One of two parallel links that guide a sprung robot wheel up and down, this part joins a frame bracket to the wheel's upright, 96 mm apart, and swings about 10° up and 8° down. From the frame pivot's axis, with x toward the wheel, the bracket is 66 mm wide with a nose of 12 mm radius, the upright is also 66 mm wide, and 8 mm hardened pins stand out at both sides, 12 mm at the bracket and 10 mm at the upright; a 34 mm spring passes up through the link at x = 46, and a 42 mm motor at x = 89. A wheel striking a sill loads the link with 1.5 kN along its length, it must run without grease in dust, and 200 are needed a year.

Spring and motor fill the middle, so the link becomes two arms outside bracket and upright, joined by one bridge.

- **Bridge:** 10 mm long, from x = 15 to 25. With the link level, that leaves 3 mm to the bracket's nose and 4 mm to the spring, the only free place; at full swing up, 2.3 mm to the spring remain. It keeps the arms parallel, and its corners have 5 mm radii for the cutter. These pass the edges of the bracket's nose by 0.8 mm, or 0.5 mm with the side play taken up.
- **Arms:** 9.7 mm thick and 20 mm high. Beside a 10 mm bore each has 9.7 × 10 = 97 mm², so half the load makes 8 MPa. The bushes set the size, not strength.
- **Pivots:** flanged polymer bushes, 8 × 10 × 10 mm, pressed in from inside, run dry. They see 750 / (8 × 10) = 9.4 MPa. The flanges leave 0.3 mm of play a side.

Milled from 6061 plate, both arms' bores are drilled in line, which keeps the pivots parallel. Tumbling and anodising finish it.

The model, in CadQuery:

```python
"""Upper link."""

import cadquery as cq

BUSH_D = 10
BUSH_FLANGE = 1
CARRIER_HALF = 23
CHEEK_T = 10
LINK_L = 96
LINK_T = 20
LINK_HALF = 44
UPPER_BRIDGE = (15, 25)
BRIDGE_R = 5
LINK_PLAY = 0.3
BRACKET_HALF = CARRIER_HALF + CHEEK_T

ARM_INSIDE = BRACKET_HALF + BUSH_FLANGE + LINK_PLAY


def link_gaps(bridge):
    """What is cut from a link's plan: the room between its arms at each end."""
    near = (
        cq.Workplane("XY")
        .box(LINK_L, 2 * ARM_INSIDE, 2 * LINK_T)
        .edges("|Z")
        .fillet(BRIDGE_R)
        .translate((bridge[0] - LINK_L / 2, 0, 0))
    )
    far = (
        cq.Workplane("XY")
        .box(LINK_L + LINK_T, 2 * ARM_INSIDE, 2 * LINK_T)
        .edges("|Z")
        .fillet(BRIDGE_R)
        .translate((bridge[1] + (LINK_L + LINK_T) / 2, 0, 0))
    )
    return near.union(far)


bridge = UPPER_BRIDGE

link = (
    cq.Workplane("XZ")
    .center(LINK_L / 2, 0)
    .slot2D(LINK_L + LINK_T, LINK_T)
    .extrude(LINK_HALF, both=True)
    .cut(link_gaps(bridge))
    .copyWorkplane(cq.Workplane("XZ", origin=(0, -LINK_HALF, 0)))
    .pushPoints([(0, 0), (LINK_L, 0)])
    .hole(BUSH_D, 2 * LINK_HALF)
)

result = link
```
